This body joins a robot arm's vertical base joint to its horizontal shoulder joint; 1,000 are needed a year, sealed to IP54, for up to 220 N m about either axis. From where the axes cross, it carries the base drive: a 107 mm gear flange 25 mm below, with a 70 mm pilot and twelve M4 screws on a 96 mm circle; a 42 × 4 mm shaft seal from 22 to 18 below; a 47 × 7 mm bearing from 15.5 to 8.5 below, on a 1 mm wave spring; an 85 mm stator, its stack from 7.5 below to 10 above; and a rear plate 16 above, on three M4 screws on a 93 mm circle. Sideways it takes the shoulder drive's 105 mm output flange, whose end face lies 70 mm out, with sixteen radial M4 screws and an angle pin 75.6 mm out; a cover closes the top on a plane that rises from 2 mm opposite that flange to 62 mm above it, and a rubber lip runs on a 116 mm nose 65.8 mm below, which turns round the base's 113 mm collar, whose end lies 64.5 mm below.

Two hollow barrels that cross call for a cored casting, so this is A356 from a gravity die with a sand core. The upright barrel is 118 mm outside with a 4 mm wall, and a smooth saddle spreads the side port's load into it.

A 9 mm bulkhead carries the gear on one side. On the other stand the front bearing's hub and a sleeve with a 3 mm wall round the stator. Gear pilot, bearing and stator seats share one axis and are machined from 1 mm of stock, each with a lead-in.

The side port ends in a collar, 113 mm outside and 105 mm in the bore, that slides over the output flange. Its sixteen holes are countersunk, so the screws draw it down on the flange. Bending at 220 N m gives 220,000 / 36,000 = 6 MPa in the plain collar, so even with the holes it is lightly loaded. The slot for the flange's pin is open at the end, and the joint comes apart with the pin in place.

The model, in FreeCAD:

```python
"""Shoulder housing."""

import math
import FreeCAD as App
import Part
from FreeCAD import Vector

SHOULDER_OFFSET = 146
STOCK = 1  # on the machined faces of castings
SLIP = 0.04  # off the diameter of a pilot
LEAD = 0.5  # lead-in chamfer
PITCH = {4: 0.7}
CLEARANCE = {4: 4.5}
SUNK_HEAD = 2.24  # ISO 10642: head over thread
DRILL_POINT = 118
SEAM_PIN = 3
PIN_FLOAT = 0.5  # each way along its slot
LIP_LAP = 1.5
NOSE_STEP, NOSE_L, NOSE_GAP = 1, 2, 0.2  # the nose that the rubber band's lip runs on: its step under the barrel, its length, and its gap round the base's collar

# Sizes of the large joint. z runs from the output toward the cap; the side port crosses at z = 0 and points along +x.
r = 59
face = 80  # to the next link
crown = 75
rim = (2, 62)  # the trim's lower edge, opposite the port and over it
reach = SHOULDER_OFFSET - face

# Where two modules meet: a sleeve over a pilot, and a ring of radial screws under a rubber band. At a joint the band's lip lies beyond the screws.
screw, count, lead, length = 4, 16, 5, 15.5
heads = 9.2
band_w = heads + LIP_LAP
band_t, sleeve_t = 2.5, 4
floor_r = r - band_t
bore_r = floor_r - sleeve_t
screw_z = lead + heads / 2
mouth = lead + band_w - LIP_LAP - face
labyrinth_z = length + 0.8 - face

# Walls and output flange
wall = 4
inner_r = r - wall
flange_z = -76

# Strain wave gear with its crossed roller bearing
gear_r, gear_z = 53.5, -25
spline_pilot_r, spline_pilot_h = 35, 3
gear_screw, gear_circle = 4, 48

# Motor, shaft and bearings
bulkhead_t = 9
front_bearing = (35, 47, 7)
shaft_seal = (35, 42, 4)
seal_z = gear_z + spline_pilot_h
spring_z = seal_z + shaft_seal[2] + 1.5
WAVE_H = 1
hub_z = spring_z + WAVE_H + front_bearing[2]
stator_r, stack_z = 42.5, -7.5
STATOR_WALL = 3  # the sleeve round a stator
hub_r = 27
sleeve_r = stator_r + STATOR_WALL
deck = 23  # top of the rear plate
PLATE_T = 7
sleeve_z = deck - PLATE_T
plate_r = inner_r - 1
plate_screw, plate_circle, boss_r = 4, 46.5, 4.5
PLATE_ANGLES = (30, 150, 270)

X, Y, Z = Vector(1, 0, 0), Vector(0, 1, 0), Vector(0, 0, 1)


def polar(r, angle):
    return r * math.cos(math.radians(angle)), r * math.sin(math.radians(angle))


def spaced(count):
    """Even angles that straddle +x."""
    return [(k + 0.5) * 360 / count for k in range(count)]


def half_section(*corners):
    """A face through corners (r, z). A third number chamfers its corner, or rounds it if it is negative."""
    points = [Vector(c[0], 0, c[1]) for c in corners]
    n = len(points)
    turns = []
    for k, c in enumerate(corners):
        p = points[k]
        if len(c) == 2:
            turns.append([p])
            continue
        before = (points[k - 1] - p).normalize()
        after = (points[(k + 1) % n] - p).normalize()
        size = c[2]
        if size > 0:
            turns.append([p + before * size, p + after * size])
        else:
            radius, half = -size, before.getAngle(after) / 2
            trim = radius / math.tan(half)
            middle = p + (before + after).normalize() * (radius / math.sin(half) - radius)
            turns.append([p + before * trim, middle, p + after * trim])
    edges = []
    for k, turn in enumerate(turns):
        if len(turn) == 3:
            edges.append(Part.Arc(*turn).toShape())
        elif len(turn) == 2:
            edges.append(Part.makeLine(*turn))
        edges.append(Part.makeLine(turn[-1], turns[(k + 1) % n][0]))
    return Part.Face(Part.Wire(edges))


def revolved(*corners, on=App.Placement()):
    return half_section(*corners).revolve(Vector(0, 0, 0), Z, 360).transformed(on.toMatrix())


def ring(r0, r1, z0, z1, on=App.Placement()):
    """A ring or a disc."""
    return revolved((r0, z0), (r1, z0), (r1, z1), (r0, z1), on=on)


def bored(r, mouth, floor, on=App.Placement()):
    """A seat with a lead-in at its mouth."""
    inward = math.copysign(LEAD, floor - mouth)
    return revolved((0, mouth), (r + LEAD, mouth), (r, mouth + inward), (r, floor), (0, floor), on=on)


def placed(tool, places):
    return [tool.transformed(place.toMatrix()) for place in places]


def up(points, z):
    return [App.Placement(Vector(x, y, z), App.Rotation()) for x, y in points]


def down(points, z):
    return [App.Placement(Vector(x, y, z), App.Rotation(X, 180)) for x, y in points]


def circle(r, angles):
    return [polar(r, a) for a in angles]


def radial(r, angles, z, on):
    return [on * App.Placement(Vector(0, 0, 0), App.Rotation(Z, a)) * App.Placement(Vector(r, 0, z), App.Rotation(Y, 90))
            for a in angles]


def closed_curve(points):
    """A smooth closed wire of two halves, through an even number of points."""
    n, lap = len(points), 6  # the curve runs on past its ends, so that it closes smoothly
    span = range(-lap, n + lap + 1)
    curve = Part.BSplineCurve()
    curve.interpolate(Points=[points[k % n] for k in span], Parameters=[float(k) for k in span])
    return Part.Wire([curve.toShape(0, n // 2), curve.toShape(n // 2, n)])


PRINT = 20  # how far a sand core runs on into the die


def saddle(r, port_r, reach, rise):
    """The blend from a side port into the barrel: widest on the diagonals, and rise high above and below the port."""
    sunk, flank = r - 0.15, (math.asin(port_r / r) + math.pi / 2) / 2
    ribs = []
    for k in range(48):
        cos, sin = polar(1, 45 + k * 7.5)
        start = Vector(reach, port_r * sin, port_r * cos)
        foot = Vector(sunk * math.cos(flank * sin), sunk * math.sin(flank * sin), (port_r + rise) * cos)
        knee = Vector((sunk * sunk - start.y * foot.y) / foot.x, start.y, start.z)
        ribs.append((start, knee, foot))
    rows = [closed_curve([a * (1 - t) ** 2 + b * (2 * t * (1 - t)) + c * (t * t) for a, b, c in ribs])
            for t in (0, 0.2, 0.4, 0.6, 0.8, 1)]
    root = closed_curve([Vector(0, c.y * 0.9, c.z) for a, b, c in ribs])
    blend = Part.makeLoft(rows, False, False, False, 8)
    stub = Part.makeLoft([rows[-1], root], False, True)
    skin = Part.makeCompound([Part.Face(rows[0]), *blend.Faces, *stub.Faces, Part.Face(root)])
    skin.sewShape(1e-4)
    return Part.Solid(skin.Shells[0])


# The side port's frame, looking out of it: its x is up
port = App.Placement(Vector(reach, 0, 0), App.Rotation(Vector(1, 0, 1), 180))
turned = App.Placement(Vector(0, 0, 0), App.Rotation(Z, 170))

# Skin
port_r = min(r, r - 0.4)
part = ring(0, r, mouth - STOCK, crown, on=turned)
part = part.fuse(saddle(r, port_r, reach + STOCK, rim[1] - 0.5 - port_r))
part = part.fuse(ring(0, floor_r + STOCK, 0, length + STOCK, on=port))

# Room
wide = min(r - wall, inner_r - 0.5)
throat = bore_r - 2.5
room = ring(0, inner_r, mouth - PRINT, rim[1] + PRINT, on=turned)
room = room.fuse(revolved((0, -reach), (wide, -reach), (wide, -7, -2), (throat, -3),
                          (throat, length + PRINT), (0, length + PRINT), on=port))
part = part.cut(room)

# The trim's edge, which rises toward the port
low, high = rim
middle, rise = (low + high) / 2, high - low
above = Part.Face(Part.makePolygon([
    Vector(-2 * r, -2 * r, middle - rise), Vector(2 * r, -2 * r, middle + rise),
    Vector(-2 * r, -2 * r, middle + rise), Vector(-2 * r, -2 * r, middle - rise),
])).extrude(Vector(0, 4 * r, 0))
part = part.cut(above)

# The wall that carries the gear, with the stator's sleeve and the front bearing's hub, as cast
eye, seat, floor = front_bearing[0] / 2 + 0.5, front_bearing[1] / 2, gear_z + bulkhead_t
pilot, sleeve = spline_pilot_r - STOCK, stator_r - STOCK
bulkhead = revolved(
    (eye, seal_z - STOCK), (pilot, seal_z - STOCK, -1.5), (pilot, gear_z - STOCK),
    (inner_r - 1, gear_z - STOCK, -1.5), (inner_r + 1, gear_z - STOCK - 2),
    (inner_r + 1, floor + 2.5), (inner_r - 1.5, floor, -1.5), (sleeve_r, floor, -1.5), (sleeve_r, sleeve_z + STOCK), (sleeve, sleeve_z + STOCK),
    (sleeve, floor, -2), (hub_r, floor, -2), (hub_r, hub_z + STOCK), (seat - STOCK, hub_z + STOCK),
    (seat - STOCK, spring_z + STOCK, -1.5), (eye, spring_z + STOCK))
for x, y in circle(plate_circle, PLATE_ANGLES):
    bulkhead = bulkhead.fuse(Part.makeCylinder(boss_r, sleeve_z + STOCK - floor, Vector(x, y, floor)))
part = part.fuse(bulkhead)

for tool in (
    # Output end: the nose that the band's lip runs on, labyrinth, gear face, pilot and seal seat
    ring(0, r + 1, mouth - 2, mouth),
    ring(r - NOSE_STEP, r + 1, mouth, mouth + NOSE_L),
    ring(0, floor_r + NOSE_GAP, mouth, labyrinth_z),
    ring(0, gear_r + 0.4, gear_z - 2, gear_z),
    bored(spline_pilot_r, gear_z, seal_z),
    bored(shaft_seal[1] / 2, seal_z, seal_z + shaft_seal[2]),
    # Cap end: plate face, stator seat and bearing seat
    ring(0, plate_r + 0.4, sleeve_z, sleeve_z + 2),
    bored(stator_r, sleeve_z, stack_z),
    ring(0, hub_r + 1, hub_z, hub_z + 2),
    bored(front_bearing[1] / 2, hub_z, spring_z),
    ring(0, shaft_seal[1] / 2 - 1.2, seal_z, hub_z),
):
    part = part.cut(tool)

# Gear screws, tapped through
gear_tap = ring(0, gear_screw / 2, -bulkhead_t - 0.5, 0.2)
part = part.cut(placed(gear_tap, down(circle(gear_circle, spaced(12)), gear_z)))

# Rear plate screws
depth = 10.5
core = (plate_screw - PITCH[plate_screw]) / 2
drill_depth = depth + 2 * PITCH[plate_screw]
point = core / math.tan(math.radians(DRILL_POINT / 2))
plate_tap = revolved((0, 0.2), (plate_screw / 2, 0.2), (plate_screw / 2, -depth), (core, -depth),
                     (core, -drill_depth), (0, -drill_depth - point))
part = part.cut(placed(plate_tap, up(circle(plate_circle, PLATE_ANGLES), sleeve_z)))

# The collar that slides over a joint's output flange, and carries its seam ring and band
part = part.cut(revolved((r + 2, 0), (floor_r, 0), (floor_r, length, LEAD), (0, length),
                         (0, length + 2), (r + 2, length + 2), on=port))
part = part.cut(bored(bore_r, length, face + flange_z, on=port))

# Seam screws
hole_r, sink_r = CLEARANCE[screw] / 2, SUNK_HEAD * screw / 2
seam_hole = revolved((0, 0.2), (sink_r + 0.2, 0.2), (hole_r, hole_r - sink_r),
                     (hole_r, -sleeve_t - 0.5), (0, -sleeve_t - 0.5))
part = part.cut(placed(seam_hole, radial(floor_r, spaced(count), screw_z, port)))

# The pin only clocks a seam: along the axis the shoulder places it.
# A collar's slot is open toward its end, so that the joint comes off with its pin in place.
near, far = screw_z - PIN_FLOAT, length + SEAM_PIN
slot_w, slot_h = SEAM_PIN + SLIP, sleeve_t + 1.5
slot = Part.makeCylinder(slot_w / 2, slot_h, Vector(reach + near, 0, -floor_r - 1))
slot = slot.fuse(Part.makeBox(far - near, slot_w, slot_h, Vector(reach + near, -slot_w / 2, -floor_r - 1)))
part = part.cut(slot)

result = part.removeSplitter()
Part.show(result)
```
